With its brake released, a welding robot's wrist can drop and swing back under the forearm. Something has to meet it before it dents the forearm's cast aluminium web.

Measured from the wrist's bending axis, x forward and z up, the web's machined underside is at z −32 mm. The flat runs from x −113 to −96 and 34 mm to each side of the middle; near each end a 9 mm wide groove for a screwdriver crosses it, centred 33 mm from the middle. It has three M4 threads at x −104: one in the middle and one 22 mm to either side.

The wrist's working range ends at 110°. At about 123° the rounded shoulder of its head, about 100 mm from the axis, comes up against this place. Driven by its motor at the peak of 34 N m, it presses with 34 / 0.1 = 340 N; a free drop adds a knock. Contact is rare. The place is exposed to spatter. 400 a year.

The blow is small and rare, so a flat steel strip is enough. It spreads the knock over the aluminium web and can be changed when it is marked.

It is laser-cut from 4 mm mild steel, 60 × 14 mm, with corners rounded to 3 mm. The 14 mm width reaches from x −111 to −97, so the head's shoulder meets its front edge more than 1° before it could touch the web. The 60 mm length stays within the machined flat, and only its last 1.3 mm at each end lie over the grooves.

Three M4 screws through ø4.5 holes hold it flat along its whole length. The wrist presses it mostly up against the web, and the screws' grip easily holds the smaller push backward.

They are M4 × 10 button-head screws (ISO 7380-1). A cap screw's head, 4 mm high, would reach down to z −40 in the middle and meet the shoulder at about 122.2°, no later than the strip's edge at 122.3°, so the screw would take the blow. The button heads are 2.2 mm high, and the shoulder would reach them only about 1° after the edge, so the strip takes it.

There is no rubber on it: at 340 N steel on the rounded head does little harm, and spatter would burn a pad. The strip is tumbled and blackened.

CAD program (CadQuery, mm):

```python
"""J5 stop strip.

Drawn upside down, with its middle hole on the origin. The face on z = 0 lies against the web, where the origin
comes to x -104, z -32 from the wrist's bending axis; x points forward and z down.
Its M4x10 screws have button heads (ISO 7380-1): the wrist would strike a cap screw's head first.
"""

import cadquery as cq

CLEAR = {4: 4.5}
STOP_STRIP_SCREWS = [(0, y) for y in (-22, 0, 22)]

result = (
    cq.Workplane("XY")
    .box(14, 60, 4, centered=(True, True, False))
    .edges("|Z")
    .fillet(3)
    .pushPoints(STOP_STRIP_SCREWS)
    .circle(CLEAR[4] / 2)
    .cutThruAll()
)
```
